The base of a greenhouse robot is an 18-sided drum between two round plates of 400 mm, and fourteen of its sides are plain. Each plain side needs a cover that can be taken off alone. The flats that the covers lie on are 194 mm from the drum's axis and 68.4 mm wide, with posts 120 mm high at the corners. The posts have M3 threads 57 mm apart across each side and 106 mm apart in height. Above and below the posts, both plates are stepped back by 3 mm of height, with foam tape 1.5 mm thick on the step, to be squeezed to 1 mm. Expect wet floors, drips and the odd kick; nothing may stand out beyond the plates' rims. 140 a year.

A flat blank is enough, because the posts already make the corners. It is laser-cut from 1.52 mm steel, deburred, and powder coated against the wet.

At 68 mm wide it leaves 0.4 mm between neighbours at their inner edges, so any one comes off without touching the next. At 125 mm high it laps 2.5 mm over the step in each plate: it squeezes the foam there, and what runs down the outside drips off below the floor's upper face. Half a millimetre remains to the plate's rim.

The outer corners lie 198.5 mm from the axis, inside the 200 mm rims, so a wall or a table leg meets the plates before the panel. The toe of a shoe fits between the plates and meets the sheet, which spans 48 mm between posts 20 mm wide. A kick of 500 N, spread over 80 mm of the panel's height, bends it to 500 x 48 / 4 / (80 x 1.52² / 6) = 195 N/mm². Soft sheet steel yields at 140 to 280 N/mm² and breaks above 270, so a hard kick may leave a dent, but doesn't go through. Four 3.4 mm holes take the M3 screws, and the corners are rounded by 1 mm.

The part in OpenSCAD (millimetres):

```openscad
// Wall panel. The origin is the middle of its inner face, 194 mm from the drum's axis; y runs up the drum and z outward.

$fn = 96;
eps = 0.01;

SHEET = 1.52;
CLEAR_3 = 3.4;  // ISO 273 medium
PANEL = [68, 125];
PANEL_SCREWS = [57, 106];

thickness = SHEET;

function corners(size) = [for (x = [-1, 1], y = [-1, 1]) [x * size[0] / 2, y * size[1] / 2]];

module holes(points, d) {
    for (p = points)
        translate([p[0], p[1], -eps])
            cylinder(d = d, h = thickness + 2 * eps);
}

module rectangle_rounded(size, r) {
    offset(r = r)
        square([size[0] - 2 * r, size[1] - 2 * r], center = true);
}

difference() {
    linear_extrude(height = thickness)
        rectangle_rounded(PANEL, 1);
    holes(corners(PANEL_SCREWS), CLEAR_3);
}
```
